This part joins a landing leg to the flat underside of a drone's plastic body. The leg is a 17.5 mm aluminium tube that slopes outward at 21 degrees from vertical; its end stops 8.3 mm short of the body, measured along its axis. Take the point where that axis meets the body as datum, with x outward. Four M4 holes wait in the body at x = -31, y = ±14 and x = -12, y = ±20 mm. The body's flat ends on a slant across the socket's place, at x = 11 mm where y = 0, and the body slopes up beyond it. An M3 hole crosses the tube along y, 20 mm down the leg. A hard landing bends the joint with 23 N m, lifting the leg's foot outward; in flight the leg pulls down with about 115 N. Legs are changed in the field. 8,000 are needed a year, for outdoor use with crop spray.

Landing tries to lever the socket off the body. The foot reaches x = 15 mm but overhangs the body's flat there, so it tips about the flat's edge, near x = 11 mm. With levers of 42 and 23 mm to the two pairs of screws, the inner pair then pulls with about 210 N each. The foot is 4 mm thick and would bend on its own, so a 3 mm web runs under it from the inboard end to the barrel.

The barrel reaches 46 mm down the leg, 23 mm across with a 17.7 mm bore. A slit at its mouth and one M3 pinch bolt take out the play. The cross bolt at 20 mm, between two flat pads, carries the pull and stops the leg turning. Undoing these two bolts frees the leg from the socket.

At 8,000 a year it is injection moulded in PA6-GF30. The mould halves part across the leg, with side cores for the bore and the seating face. The four screw holes lie square to that pull. Pins on the seating face's core could mould them, but would leave weld lines in the glass-filled foot just where the screws load it, so they are drilled in a jig.

The part in FreeCAD (millimetres):

```python
"""Leg socket."""

import math
import FreeCAD as App
import Part
from FreeCAD import Vector

INCH = 25.4
Y = Vector(0, 1, 0)
Z = Vector(0, 0, 1)
SIDES = (1, -1)
DRAFT = 1
SLOPE = math.tan(math.radians(DRAFT))
LEAD_IN = 0.5
M3_CLEAR = 3.4
M4_CLEAR = 4.5
ARM_Z = 415
BELLY_Z = -45
LEG_D = 11 / 16 * INCH
LEG_SPLAY = 21
CUSHION_D = 30
SKID_Z = CUSHION_D / 2
LEG_TOP = (ARM_Z + BELLY_Z - SKID_Z) / math.cos(math.radians(LEG_SPLAY))
LEG_FROM, LEG_L = 12, 360
CLAMP_D, CLAMP_BORE, CLAMP_SLIT, CLAMP_LUG_X, CLAMP_LUG_HALF = 23, LEG_D + 0.2, 1.8, 16, 4.8
CROSS_HALF = 12
FOOT_T = 4
SOCKET_L, SOCKET_LUG, SOCKET_BOLT = 46, 39, 20
SOCKET_SCREWS = [(-31, 14), (-31, -14), (-12, 20), (-12, -20)]
SOCKET_PLATE = [(-38, -19), (-8, -28), (15, -11), (15.5, 0), (15, 11), (-8, 28), (-38, 19), (-38.5, 0)]


def rectangle(x0, x1, y0, y1):
    return [(x0, y0), (x1, y0), (x1, y1), (x0, y1)]


def rounded(points, radius):
    """A closed outline with every corner rounded."""
    points = [Vector(x, y, 0) for x, y in points]
    corners = []
    for before, here, after in zip(points[-1:] + points[:-1], points, points[1:] + points[:1]):
        a = (before - here).normalize()
        b = (after - here).normalize()
        half = a.getAngle(b) / 2
        inward = (a + b).normalize()
        reach = radius / math.tan(half)
        middle = here + inward * (radius / math.sin(half) - radius)
        corners.append((here + a * reach, middle, here + b * reach))
    edges = []
    for last, corner in zip(corners[-1:] + corners[:-1], corners):
        edges.append(Part.LineSegment(last[2], corner[0]).toShape())
        edges.append(Part.Arc(*corner).toShape())
    return Part.Wire(edges)


def prism(points, way):
    """A straight prism on an outline of 3D points."""
    return Part.Face(Part.makePolygon(points + points[:1])).extrude(way)


def rod(start, way, length, d, d_end=None):
    if d_end:
        return Part.makeCone(d / 2, d_end / 2, length, start, way)
    return Part.makeCylinder(d / 2, length, start, way)


def boss(tip, way, length, d):
    """A drafted post, from its tip toward its root."""
    return rod(tip, way, length, d, d + 2 * length * SLOPE)


def lead_in(mouth, way, d):
    return rod(mouth, way, LEAD_IN, d + 2 * LEAD_IN, d)


LEG_SEAT = App.Placement(Vector(0, 0, 0), App.Rotation(Y, -LEG_SPLAY))
LEG_UP = LEG_SEAT.Rotation.multVec(Z)


def clamp_lug(seat, lug):
    """A drafted lug for a pinch bolt, on the seat's +x side."""
    x0, x1 = CLAMP_LUG_X - 8, CLAMP_LUG_X
    sections = []
    for y in (-CLAMP_LUG_HALF, 0, CLAMP_LUG_HALF):
        r = 9 / 2 - abs(y) * SLOPE
        a, b, c, d, e, f = [
            seat.multVec(Vector(x, y, lug + z))
            for x, z in ((x0, -r), (x1, -r), (x1 + r, 0), (x1, r), (x0, r), (x0 - r, 0))
        ]
        sections.append(Part.Wire([
            Part.LineSegment(a, b).toShape(),
            Part.Arc(b, c, d).toShape(),
            Part.LineSegment(d, e).toShape(),
            Part.Arc(e, f, a).toShape(),
        ]))
    return Part.makeLoft(sections, True, True)


def clamp_slit(seat, mouth, end):
    sections = []
    for z, by in ((mouth, -0.25), (end, 0.15)):
        outline = rectangle(by, CLAMP_D - by, -CLAMP_SLIT / 2 + by, CLAMP_SLIT / 2 - by)
        points = [seat.multVec(Vector(x, y, z)) for x, y in outline]
        sections.append(Part.makePolygon(points + points[:1]))
    return Part.makeLoft(sections, True, True)


def cross_pads(at, way):
    return [boss(at + way * (side * CROSS_HALF), way * -side, 3, 8) for side in SIDES]


def foot_draft():
    """What draft takes off the free face of a leg socket's foot."""
    low = lambda y: -FOOT_T - 0.01 * (17 - y)
    outline = [(-40, low(40)), (0, low(0)), (40, low(40)), (0, -50)]
    return prism([Vector(-50, y, z) for y, z in outline], Vector(100, 0, 0))


drilled = True

floor = LEG_FROM + LEG_L - LEG_TOP

plate = Part.Face(rounded(SOCKET_PLATE, 4)).extrude(Vector(0, 0, -FOOT_T - 1))
socket = plate.cut(foot_draft())

barrel = rod(LEG_UP * -SOCKET_L, LEG_UP, SOCKET_L + 6, CLAMP_D)
socket = socket.multiFuse([barrel, clamp_lug(LEG_SEAT, -SOCKET_LUG)])
socket = socket.common(Part.makeBox(200, 200, 100, Vector(-100, -100, -100))).removeSplitter()

rib = prism([Vector(x, -1.5, z) for x, z in [(-36, -2), (2, -36), (2, -2)]], Vector(0, 3, 0))
socket = socket.multiFuse([rib] + cross_pads(LEG_UP * -SOCKET_BOLT, Y)).removeSplitter()

mouth = LEG_UP * -SOCKET_L
cuts = [
    rod(mouth, LEG_UP, floor + SOCKET_L, CLAMP_BORE),
    lead_in(mouth, LEG_UP, CLAMP_BORE),
    clamp_slit(LEG_SEAT, -SOCKET_L, -SOCKET_BOLT - 4),
    rod(LEG_SEAT.multVec(Vector(CLAMP_LUG_X, -CLAMP_D / 2, -SOCKET_LUG)), Y, CLAMP_D, M3_CLEAR),
    rod(LEG_UP * floor, LEG_UP, 14, LEG_D - 2, LEG_D - 2.5),
    rod(LEG_UP * -SOCKET_BOLT - Y * 15, Y, 30, M3_CLEAR),
]
if drilled:
    cuts += [rod(Vector(x, y, 0), Z * -1, FOOT_T + 1, M4_CLEAR) for x, y in SOCKET_SCREWS]
for tool in cuts:
    socket = socket.cut(tool)

result = socket.removeSplitter()
Part.show(result)
```
